Each leg of our toy robot carries a round blue cap on the outside of the calf. Design one cap that fits both legs; at two a toy that is 100,000 a year.

The seat is a round flat, about 42 mm across, that leans 6.6° from vertical, its top toward the leg. Datum: the seat's centre. Two 4.1 mm holes lie 11 mm ahead of it and 11 mm behind, at its height. They run horizontally, not square to the flat, through a 2 mm wall.

The cap's face should stand vertical, so that it looks upright although its seat leans. It will be knocked against furniture and picked at by children, so no open edge may show. It should be light, free of sink marks, blue throughout and without visible fixings.

An upright face on a leaning seat means a rim of uneven height. I draw a domed cap, 42 mm across and 7.8 mm high at its centre, and cut its rim at the seat's 6.6°. The rim then closes on the flat all round.

Blue ABS is moulded to a 1.6 mm wall, hollow behind, which keeps the cap light and the face free of sinks. The mould's parting leans with the rim.

Two 3.9 mm pegs, 22 mm apart, rise from the inside of the face and reach 3 mm past the seat's centre plane, through the leg's wall. They run horizontally like the holes, which is also the way the mould opens. Each is cored with a hole 2.2 mm across at the peg's foot, since a solid peg would mark the face. A 1.7 mm core would still leave a ring 1.2 mm thick there, 75% of the face's wall where about 60% is the usual limit, and a faint sink might show. The 2.2 mm core leaves a ring of 0.95 mm, or 59%. Cement holds the cap. It is the same fore and aft, so one moulding serves both legs.

The model, in CadQuery:

```python
"""Calf disc. A domed cap with a leaning rim; x = 0 and z = 0 are the middle of its seat."""

import math
import cadquery as cq

THIN = 1.6  # wall of inner mouldings, trims and small shells
RIB_DRAFT = math.tan(math.radians(0.6))  # ribs, bosses and bores
DISC_D, DISC_SEAT, DISC_LEAN, DISC_FACE, DISC_PEGS = 42, 39.2, 0.115, 47, (-11, 11)


def post(y, d, h0, h1):
    """Round, d across at h0; it widens toward h1."""
    length = abs(h1 - h0)
    way = cq.Vector(math.copysign(1, h1 - h0), 0, 0)
    return cq.Workplane(obj=cq.Solid.makeCone(d / 2, d / 2 + RIB_DRAFT * length, length, cq.Vector(h0, y, 0), way))


r, top = DISC_D / 2, DISC_FACE - DISC_SEAT


def dome(wall):
    profile = [(-6, 0), (-6, r - wall + 0.15), (top - 4 - 0.4 * wall, r - wall - 0.1), (top - 0.8 - wall, r - 4.5 - 0.4 * wall),
               (top - 0.8 - wall, r - 8), (top - wall, r - 9), (top - wall, 0)]
    return cq.Workplane("XY").polyline(profile).close().revolve(360, (0, 0, 0), (1, 0, 0))


# the leaning flat on the calf
seat = cq.Plane(origin=(0, 0, 0), xDir=(0, 1, 0), normal=(1, 0, DISC_LEAN))
beyond = cq.Workplane(seat).rect(1000, 1000).extrude(-200)

disc = dome(0).cut(dome(THIN)).cut(beyond)
for y in DISC_PEGS:
    disc = disc.union(post(y, 3.9, -3, top - 1))
# the cores leave each peg a ring under 60% of the face's wall, so that no sink shows
for y in DISC_PEGS:
    disc = disc.cut(post(y, 2.2, top - THIN - 0.2, -4))

result = disc
```
